Closing the rear of a camera head's fixed base, this panel fills a window 112 mm wide and 53.5 high, its outer face 41 behind the pan axis; places are x/z from that axis and the underside. Through it pass RJ45 sockets (16 × 13.6) at 40/40 and 40/20, a 5.6 jack at 24.5/35, HDMI (15 × 5.6) at 7.5/37, a 5 mm eye at -8/38.5, an 8 mm DC socket at -22/39, a 12.7 BNC at -42.5/23.5, a rocker (19 × 12.7) at -44/42.5 and M4 screws at ±48/7; their board hangs from 27/47.5, -14/47.5, 21/15 and -19/15, and HDMI needs M3 threads at 7.5/46 and 7.5/22. The base plate, 5 high, reaches under it to x ±42.7 and sends up M3 screws at x ±25, 33 behind the axis; plugs push with 50 N against a shell rib behind the top edge, 2,000 a year.

Many openings in a thin wall suit a laser, and 2,000 a year would not repay a stamping die. The panel is 1 mm DC01 steel, cut, bent once and powder coated.

It is 111.4 mm wide, at least 0.3 clear of the window at each side. The openings leave 0.1 to 0.2 mm round each socket. Holes of 4.2 mm take press-in nuts and standoffs, because the sheet is too thin to thread.

A foot 60 mm wide bends inward onto the base plate and takes the two screws from below. Gaps of 1.5 mm beside it free the bend. The lower edge is cut back to z 5.3 over x ±43 to clear the plate, while both corners reach down to 0.5 and close the window.

Held at foot and top, the sheet spans about 45 mm. At the level of most openings 44 mm of steel remains. Shared over that, 50 N gives (50 × 45/4)/(44/6), about 77 MPa.

CAD program (build123d, mm):

```python
"""Base panel."""

from math import radians, tan
from build123d import *

BASE_WINDOW_W, BASE_WINDOW_H = 112, 53.5
BASE_PLATE_T = 5
GUARD_X = 48
GUARD_Z = 7
GUARD_BLOCK_X = (32, 43, 53)
NOTCH_PLAY = 0.3
SHEET_T = 1
BEND_R = 1
CLINCH_HOLE = 4.2
BASE_PANEL_Y, BASE_PANEL_FOOT, BASE_PANEL_SCREWS = 41, (30, 27.5), [(25, 33), (-25, 33)]
BASE_SOCKETS = {"serial": (40, 40), "network": (40, 20), "tally": (24.5, 35), "hdmi": (7.5, 37), "eye": (-8, 38.5), "dc": (-22, 39), "sdi": (-42.5, 23.5)}
ROCKER, ROCKER_HOLE, HDMI_LOCK, BASE_TIE = (-44, 42.5), (19.2, 12.9), (7.5, 46), (7.5, 22)
BASE_STANDOFFS = [(27, 47.5), (-14, 47.5), (21, 15), (-19, 15)]
OPENINGS = {"serial": (16.4, 14), "network": (16.4, 14), "remote": (13.4, 13.4), "dip": (7.4, 21.4), "dsub": (9.4, 18.4), "usb": (13.6, 6.2), "hdmi": (15.4, 6),
            "tally": 6, "eye": 5.4, "dc": 8.2, "sdi": 13}
CLEAR = {2.2: 2.6, 3: 3.4, 4: 4.5}  # clearance holes


def slope(angle):
    return tan(radians(angle))


def rear(y):
    """A sketch plane seen from behind, drawn in (-x, z)."""
    return Plane((0, y, 0), x_dir=(-1, 0, 0), z_dir=(0, 1, 0))


def seen(*places):
    """Places (x, z) as they lie on such a plane."""
    return [(-x, z) for x, z in places]


def peg(d, start, end, draft=0.0):
    """A round along z: d across at end, and wider toward start by its draft."""
    with BuildPart() as body:
        with BuildSketch(Plane.XZ):
            Polygon((0, start), (d / 2 + abs(end - start) * slope(draft), start), (d / 2, end), (0, end), align=None)
        revolve(axis=Axis.Z)
    return body.part


def folded(plane, corners, start, end, radius=BEND_R):
    """A strip of sheet with one square bend, from the three corners of its middle line."""
    a, knee, b = [Vector(corner) for corner in corners]
    u, v = [(tip - knee).normalized() * SHEET_T / 2 for tip in (a, b)]
    with BuildSketch() as section:
        Polygon(*[tuple(p)[:2] for p in (a - v, knee - u - v, b - u, b + u, knee + u + v, a + v)], align=None)
        fillet(section.vertices().sort_by_distance(knee - u - v)[0], radius + SHEET_T)
        fillet(section.vertices().sort_by_distance(knee + u + v)[0], radius)
    with BuildPart() as strip:
        extrude(plane.offset(start) * section.sketch, end - start, dir=plane.z_dir)
    return strip.part


def openings(sockets, turned_up=()):
    with BuildSketch() as holes:
        for kind, place in sockets.items():
            with Locations(*seen(place)):
                if isinstance(OPENINGS[kind], tuple):
                    RectangleRounded(*OPENINGS[kind], 0.5, rotation=90 * (kind in turned_up))
                else:
                    Circle(OPENINGS[kind] / 2)
    return holes.sketch


half, (foot_x, foot_y), middle = BASE_WINDOW_W / 2 - 0.3, BASE_PANEL_FOOT, BASE_PANEL_Y - SHEET_T / 2
knee = BASE_PLATE_T + SHEET_T + BEND_R
with BuildPart() as panel:
    with BuildSketch(rear(BASE_PANEL_Y)):
        with Locations((0, 0.5)):
            Rectangle(2 * half, BASE_WINDOW_H - 0.8, align=(Align.CENTER, Align.MIN))
        Rectangle(2 * foot_x + 3, 2 * knee + 2, mode=Mode.SUBTRACT)
        Rectangle(2 * GUARD_BLOCK_X[1], 2 * (BASE_PLATE_T + NOTCH_PLAY), mode=Mode.SUBTRACT)
        add(openings(BASE_SOCKETS), mode=Mode.SUBTRACT)
        with Locations(*seen(ROCKER)):
            RectangleRounded(*ROCKER_HOLE, 0.3, mode=Mode.SUBTRACT)
        with Locations(*seen(HDMI_LOCK, BASE_TIE, *BASE_STANDOFFS)):
            Circle(CLINCH_HOLE / 2, mode=Mode.SUBTRACT)
        with Locations((GUARD_X, GUARD_Z), (-GUARD_X, GUARD_Z)):
            Circle(CLEAR[4] / 2, mode=Mode.SUBTRACT)
    extrude(amount=-SHEET_T)
    add(folded(Plane.YZ, [(middle, knee + 1), (middle, BASE_PLATE_T + SHEET_T / 2), (foot_y, BASE_PLATE_T + SHEET_T / 2)], -foot_x, foot_x))
    with Locations(*BASE_PANEL_SCREWS):
        add(peg(CLINCH_HOLE, 0, knee), mode=Mode.SUBTRACT)

result = panel.part
```
